Subject: front wall of a gantry's travelling box girder. The seats for the carriage's guides are welded to its outside.

Datum: middle of the lower edge; x along the girder, y up.
- End plates close the box. Their outer faces stand at x ±1,140 up to y 105, then slope at 45° to y 270 at x ±975. Their bends have a 16 mm outer radius.
- Flat top and bottom plates meet the inside face at y 270 and y 0.
- Pads for rails and rack are welded on outside, centred near y 29, 165 and 241.

The girder rests on supports 2,000 mm apart. In a crash the carriage presses down with 21 kN anywhere between them. Fitters handle the outer rim. One per machine, 60 a year.

The outline follows the end plates, so the wall is a flat blank: 2,280 × 270 mm with both upper corners sloped. Laser cutting gives the slopes and the 16 mm corner radii in one pass, and the end plates then fit without grinding.

The worst bending is 21 kN × 2,000 mm / 4 = 10.5 kN m. If this wall had to carry it alone, 6 mm of thickness would see 10.5 kN m / 72,900 mm³ = 144 MPa. In S355 that leaves a factor of more than two, and the rest of the box shares the load.

There are no holes: everything on this face is welded to it, and the threads for rails and rack are in the pads. The outer rim gets a 0.5 mm chamfer, ground on. The inner edges stay sharp for the welds.

The model, in CadQuery:

```python
"""Bridge front."""

import cadquery as cq

EDGE_BREAK = 0.5  # chamfer on cut edges that a hand or a cable meets
BRIDGE_L = 2280
BRIDGE_H = 270
BRIDGE_T = 6
BRIDGE_SLOPE = 165
BRIDGE_BEND_R = 10

end, knee = BRIDGE_L / 2, BRIDGE_H - BRIDGE_SLOPE
web = (
    cq.Workplane("XY")
    .polyline([(-end, 0), (end, 0), (end, knee), (end - BRIDGE_SLOPE, BRIDGE_H), (BRIDGE_SLOPE - end, BRIDGE_H), (-end, knee)])
    .close()
    .extrude(BRIDGE_T)
    .edges("|Z and (not <Y)")
    .fillet(BRIDGE_BEND_R + BRIDGE_T)
    .faces("<Z")
    .edges()
    .chamfer(EDGE_BREAK)
)

result = web
```
